- Catches drips from a laboratory instrument's outlet and leads them into a fixed drain tube. It stands still while a spindle turns round it.
- Datum: top face of the drain tube, 12 mm outside. Its bore is 8 mm, with a 10 mm mouth. An O-ring, 7.5 x 1 mm, sits in a 9.4 mm groove from -1.1 to -2.5 mm.
- Spindle: a turning cup, 43 mm inside, from 0 to +22 mm. Its floor has a moat between 15 and 21 mm radius, where any overflow must land.
- Drops fall from above, 16 mm off the axis, and must not splash out.
- Fingers lift it out for cleaning, without tools.
- Buffers and solvents, 4 to 40 °C; 1,500 a year.

Polypropylene stands the liquids and moulds well in thin walls, and 1,500 a year pays for a simple two-part mould opened at the rim.

At 42 mm across, the funnel leaves 0.5 mm a side in the turning cup, and its mouth still reaches 4 mm beyond the drops. The wall stands nearly upright for 9 mm before the cone begins, so a drop lands some 10 mm below the rim and its splash meets the wall.

The spout is 7.8 mm at its root and 10 mm long, with a tapered tip that enters the O-ring. At the ring it squeezes the 1 mm cord by about 17%, enough to seal and still pull out by hand.

A skirt outside the cone ends at about 20 mm radius, over the moat, so overflow drips there and does not creep along the cone to the tube. Two 1.2 mm fins, sunk 8 mm below the rim, give fingers a hold.

The model, in FreeCAD:

```python
"""Waste funnel."""

import math
import FreeCAD as App
import Part
from FreeCAD import Vector

DRAFT = 1  # degrees on moulded walls
PIN_DRAFT = 0.6  # degrees on ribs, bosses and core pins
SPINDLE_TOP = 173
STUB_TOP = 151
STUB_BORE = 8
RING_LEAD_L = 1.1
RING_LEAD_ANGLE = 15
FUNNEL_D = 42
FUNNEL_WALL, FUNNEL_DEPTH, FUNNEL_CUP_H, FUNNEL_SEAT_D, FUNNEL_SPOUT_L, FUNNEL_BORE = 1.5, 18, 9, 11, 10, 4  # upright above its cone, against splashes
FUNNEL_LAND, FUNNEL_BEVEL, DRIP_SKIRT_H, DRIP_SKIRT_T, FIN_T, FIN_IN, FIN_SUNK = 0.6, 2, 13, 1.1, 1.2, 3, 8
RUN_PLAY = 0.2


def slope(degrees):
    return math.tan(math.radians(degrees))


def half_section(outline):
    """The face between an (r, z) outline and its axis."""
    points = [(0, outline[0][1]), *outline, (0, outline[-1][1])]
    points.append(points[0])
    return Part.Face(Part.makePolygon([Vector(r, 0, z) for r, z in points]))


RING_LEAD_FLARE = RING_LEAD_L * slope(RING_LEAD_ANGLE)
FUNNEL_H = SPINDLE_TOP - STUB_TOP
FUNNEL_INSIDE = [(FUNNEL_BORE / 2 - 0.1, -FUNNEL_SPOUT_L), (FUNNEL_BORE / 2, FUNNEL_H - FUNNEL_DEPTH),
                 *[(FUNNEL_D / 2 - FUNNEL_WALL - down * slope(DRAFT), FUNNEL_H - down) for down in (FUNNEL_CUP_H, FUNNEL_BEVEL)], (FUNNEL_D / 2 - FUNNEL_LAND, FUNNEL_H)]


def fin_outline(z, grow):
    """The outline of the fin on +y at height z, grown on all sides."""
    x = FIN_T / 2 + grow
    y_in, y_out = FIN_IN - grow, FIN_IN + FUNNEL_D / 2 + grow
    return Part.makePolygon([Vector(-x, y_in, z), Vector(x, y_in, z), Vector(x, y_out, z),
                             Vector(-x, y_out, z), Vector(-x, y_in, z)])


def funnel_hollow():
    """The cup, cone and bore of the funnel, less its two fins."""
    hollow = half_section(FUNNEL_INSIDE).revolve(Vector(0, 0, 0), Vector(0, 0, 1), 360)
    top = FUNNEL_H - FIN_SUNK
    fin = Part.makeLoft([fin_outline(top - FUNNEL_DEPTH, FUNNEL_DEPTH * slope(PIN_DRAFT)),
                         fin_outline(top, 0)], True, True)
    return hollow.cut(fin).cut(fin.rotated(Vector(0, 0, 0), Vector(0, 0, 1), 180))


spout, r, lean = (STUB_BORE - RUN_PLAY) / 2, FUNNEL_D / 2, DRIP_SKIRT_H * slope(DRAFT)
tip = spout - (FUNNEL_SPOUT_L - RING_LEAD_L) * slope(DRAFT)
funnel = half_section([(tip - RING_LEAD_FLARE, -FUNNEL_SPOUT_L), (tip, RING_LEAD_L - FUNNEL_SPOUT_L), (spout, 0),
                       (FUNNEL_SEAT_D / 2 - 0.1, 0), (FUNNEL_SEAT_D / 2, FUNNEL_H - FUNNEL_DEPTH),
                       (r - DRIP_SKIRT_T - 2 * lean, FUNNEL_H - FUNNEL_CUP_H - FUNNEL_WALL),
                       (r - DRIP_SKIRT_T - lean, FUNNEL_H - DRIP_SKIRT_H), (r - lean, FUNNEL_H - DRIP_SKIRT_H), (r, FUNNEL_H)])
funnel = funnel.revolve(Vector(0, 0, 0), Vector(0, 0, 1), 360)

result = funnel.cut(funnel_hollow())
Part.show(result)
```
